- Job: stop the fixed axle of a robot's hub motor from turning, by passing its torque to a link.
- Datum: the axle's centre.
- Axle end: 12 mm thread with two flats 10 mm apart, 16 mm long, beyond a 15 mm shoulder. An M12 × 1.5 nut, 6 mm high, goes on the same end and clamps the lever to the shoulder.
- Link: turns on a shoulder bolt with a 10 mm shoulder and an M8 thread 13 mm long. Its axis is 36 mm from the datum, parallel to the axle, on a line parallel to the flats.
- Load: 14 N m at peak, in both directions, reversing often.
- Place: low in an indoor robot, near wet floors.
- Need: 600 a year.

The flats decide the thickness. At 14 N m they are loaded toward their edges, about 4.4 mm apart, so each edge takes 14 / 0.0044 = 3.2 kN. On a strip 3.3 mm wide and 8 mm thick, the pressure peaks near 240 MPa. S355 steel carries that; at 4 mm thickness it would pass yield. Eight millimetres and the 6 mm nut also fit the 16 mm axle end.

The outline is a plain slot shape, 24 mm wide, which leaves 7 mm of steel beside each flat. The link's pin sees 14 / 0.036 = 389 N, which hardly bends such a section.

The hole for the axle is 12.2 mm across and 10.1 mm between its flats, so play is small when the torque reverses. The far hole is tapped M8 and takes the shoulder bolt without a nut. All of it is flat, so it is laser-cut from plate, tapped, tumbled and zinc plated against damp.

The model, in build123d:

```python
"""Torque lever. It sits on the axle's two flats. Lever, link and the swing arm that carries the axle make a parallelogram, so the motor's torque neither lifts the wheel nor presses it down."""

from build123d import *

CUT = Mode.SUBTRACT
AXLE_D = 15
AXLE_THREAD = 12
AXLE_FLATS = 10
LEVER_L = 36
LEVER_T = 8


def circles(d, spots, mode=CUT):
    with Locations(list(spots)):
        Circle(d / 2, mode=mode)


with BuildPart() as lever:
    with BuildSketch():
        with Locations((0, LEVER_L / 2)):
            SlotCenterToCenter(LEVER_L, 2 * AXLE_THREAD, rotation=90)
        add(Circle(AXLE_THREAD / 2 + 0.1, mode=Mode.PRIVATE) & Rectangle(AXLE_FLATS + 0.1, AXLE_D, mode=Mode.PRIVATE), mode=CUT)
        circles(8, [(0, LEVER_L)])
    extrude(amount=LEVER_T)

result = lever.part
```
